Along the hood of a small robot vehicle runs a recess with a screwed service lid in it. A dark, glossy cover must hide the lid and come off by hand.

Measured from the two ends of the curve between the hood's nose and its top:
- The recess is 73 mm wide with half-round ends and 3.8 mm deep. It runs 52.5 mm down the nose and 279.5 mm back along the top.
- The curve turns 74°, and the recess floor has a radius of 54.2 mm there.
- A hose socket stands out of the nose, 18 mm below the curve and in the middle. It measures 25.4 mm over its corners, and the cover is drawn off over it.
- A round scoop in the nose, 24 mm across and 11 mm deep, has its middle 52 mm below the curve. It takes a fingertip under the cover's lower end.
- Two magnet tapes, 7.5 mm wide and 200 long, lie on the lid, 18 mm either side of the middle, their tops 1 mm below the recess floor.
- The cover may not stand proud. Soot and drips.
- Five a year.

Dark and glossy without paint means tinted plastic. Acrylic takes a laser with a clean edge, and one warm bend gives the curve, so five a year need no mould.

The sheet is 3 mm thick. In a recess 3.8 deep its face lies 0.8 mm below the hood, where nothing catches its edge. A fingertip gets under it at the scoop, which goes 7.2 mm deeper than its underside. It is 72 mm wide with ends of 36 radius, 0.5 mm clear all round. The underside is bent to 54.2 mm, the floor's own radius, so it lies on without rocking.

The hole for the hose socket is 28 mm. Over the socket's 25.4 mm corners that leaves 1.3 mm on each side, enough to lift the strip off its magnets and draw it away over the nose. The flat underside along the top takes the matching magnet tapes, so the strip itself has no screw holes or clips.

The part in FreeCAD (millimetres):

```python
"""Hood strip, in its place on the vehicle: x right, y forward from midway between the axles, z up from the ground.

The curve's two ends, from which the brief measures, are the origins of HOOD_FACE (nose) and HOOD_TOP (top).
"""

import math
import FreeCAD as App
import Part
from FreeCAD import Vector

HOOD_CHIN = (364, 130)
HOOD_BROW = (344, 300)
HOOD_ROOT = (-80, 366)
BROW_R = 58
STRIP_W = 72
STRIP_T = 3
STRIP_SINK = 0.8
STRIP_DOWN = 52
STRIP_BACK = 279
STRIP_HOLE = 28
COUPLING_DOWN = 18
X = Vector(1, 0, 0)

BROW = Vector(0, *HOOD_BROW)
DOWN_NOSE, UP_HOOD = ((Vector(0, *p) - BROW).normalize() for p in (HOOD_CHIN, HOOD_ROOT))
BROW_TURN = 180 - math.degrees(DOWN_NOSE.getAngle(UP_HOOD))
BROW_LEG = BROW_R * math.tan(math.radians(BROW_TURN / 2))
HOOD_FACE = App.Placement(
    BROW + DOWN_NOSE * BROW_LEG, App.Rotation(X, DOWN_NOSE, X.cross(DOWN_NOSE), "ZXY")
)  # its y runs down the nose
HOOD_TOP = App.Placement(
    BROW + UP_HOOD * BROW_LEG, App.Rotation(-X, UP_HOOD, UP_HOOD.cross(X), "ZXY")
)  # its y runs back along the top
NOSE = HOOD_FACE * App.Placement(Vector(0, COUPLING_DOWN, -STRIP_SINK), App.Rotation())


def hood_band(top, bottom):
    """The dark strip's shape over the brow, between two depths under the hood's crown."""
    w = STRIP_W / 2
    parts = []
    for plane, length in ((HOOD_TOP, STRIP_BACK), (HOOD_FACE, STRIP_DOWN)):
        a, b = Vector(w, 0, -bottom), Vector(w, length - w, -bottom)
        c, d = Vector(-w, length - w, -bottom), Vector(-w, 0, -bottom)
        tip = Part.Arc(b, Vector(0, length, -bottom), c)
        wire = Part.Wire([
            Part.LineSegment(a, b).toShape(),
            tip.toShape(),
            Part.LineSegment(c, d).toShape(),
            Part.LineSegment(d, a).toShape(),
        ])
        leg = Part.Face(wire).extrude(Vector(0, 0, bottom - top))
        parts.append(leg.transformed(plane.toMatrix()))

    corners = [(-w, -bottom), (w, -bottom), (w, -top), (-w, -top), (-w, -bottom)]
    across = Part.Face(Part.makePolygon([HOOD_FACE.multVec(Vector(x, 0, z)) for x, z in corners]))
    parts.append(across.revolve(HOOD_FACE.multVec(Vector(0, 0, -BROW_R)), X, BROW_TURN))
    return parts[0].multiFuse(parts[1:]).removeSplitter()


strip = hood_band(STRIP_SINK, STRIP_SINK + STRIP_T)
hole = Part.makeCylinder(STRIP_HOLE / 2, 2 * STRIP_T + 1, Vector(0, 0, -2 * STRIP_T))
strip = strip.cut(hole.transformed(NOSE.toMatrix()))

result = strip
Part.show(result)
```
